An equipment rack of 30 kg slides into a sealed tube through a mouth 300 mm in bore. We need the piece that it slides on, one under each lower rod; 4 a year.

- Rod: aluminium, 19.05 mm square, 655 mm long, between two round end plates of acetal, 149.5 mm in radius. Its centre lies 86 mm below and 86 mm to the side of the tube's axis.
- The rod's underside has M5 threads 91, 321 and 551 mm from its front end. They take M5 x 25 cap screws with captive washers, 10 mm wide and 1 mm thick.
- Rail: an anodised flat, 150.5 mm from the axis, square to a line 39° from straight down.
- At each end the rack leaves the rails, rides up a ramp 7 mm long and enters a polished sealing bore, 150 mm in radius. No metal may touch that bore.
- Allow for 300 N on one piece if the rack tips, and for a 30 °C change in temperature.

The piece must slide on anodised aluminium and never mark a sealing bore, so it is acetal, milled from strip. It is as wide as the rod, 19.05 mm, and 21.6 mm deep. Its 4 mm rounded outer corner then reaches 149.5 mm from the axis at 39°: it meets the rail squarely and, with the rack centred, clears the bore by 0.5 mm.

Acetal grows more than aluminium, by about 0.6 mm over the 230 mm from the middle screw to an end one at 30 °C. The M5 screws therefore pass through 6.6 mm holes, which leave 0.8 mm each way; their washers have 0.75 mm each way in the counterbores. The strip also stops 1 mm short of the rod at both ends.

Counterbores 11.5 mm wide and 9.6 mm deep sink the heads well below the sliding side and leave 12 mm of acetal under them.

CAD program (CadQuery, mm):

```python
"""Rack runner. Under a lower rod: its rounded outer edge slides on the tube's rail, and keeps all metal off the sealing bores.

x runs back from the rod's front end. y and z start from the middle of the runner's section, 86 mm to the side of the tube's axis and 106.3 mm below it; z points up, to the rod.
"""

import cadquery as cq

TUBE_X = 509
TUBE_LEN = 782
TUBE_END = TUBE_X + TUBE_LEN
CAP_RECESS = 5
CAP_FLANGE = 12
CAP_SPIGOT = 30
AFT_X = TUBE_END - CAP_RECESS
FRAME_T = 15
ROD = 19.05
ROD_LEN = 655
ROD_END = AFT_X - CAP_FLANGE - CAP_SPIGOT - FRAME_T
ROD_X = ROD_END - ROD_LEN
RUNNER_H, RUNNER_R, RUNNER_SEAT, RUNNER_WELL, RUNNER_END, RUNNER_SCREW_XS = 21.6, 4, 12, 11.5, 1, (-215, 15, 245)  # the runners reach as far from the tube's axis as the rack's end plates
TRAY_X = 880
CLEAR = {3: 3.4, 4: 4.5, 5: 5.5, 6: 6.6, 8: 9, 10: 11}

RUNNER_HOLES = [(TRAY_X + x - ROD_X, 0) for x in RUNNER_SCREW_XS]

runner = (
    cq.Workplane("XY", origin=(RUNNER_END, 0, 0))
    .box(ROD_LEN - 2 * RUNNER_END, ROD, RUNNER_H, centered=(False, True, True))
    .edges("|X")
    .fillet(RUNNER_R)
    .faces("<Z")
    .workplane(origin=(0, 0, 0))
    .pushPoints(RUNNER_HOLES)
    .cboreHole(CLEAR[6], RUNNER_WELL, RUNNER_H - RUNNER_SEAT)  # wide, for acetal grows more than the rod
)

result = runner
```
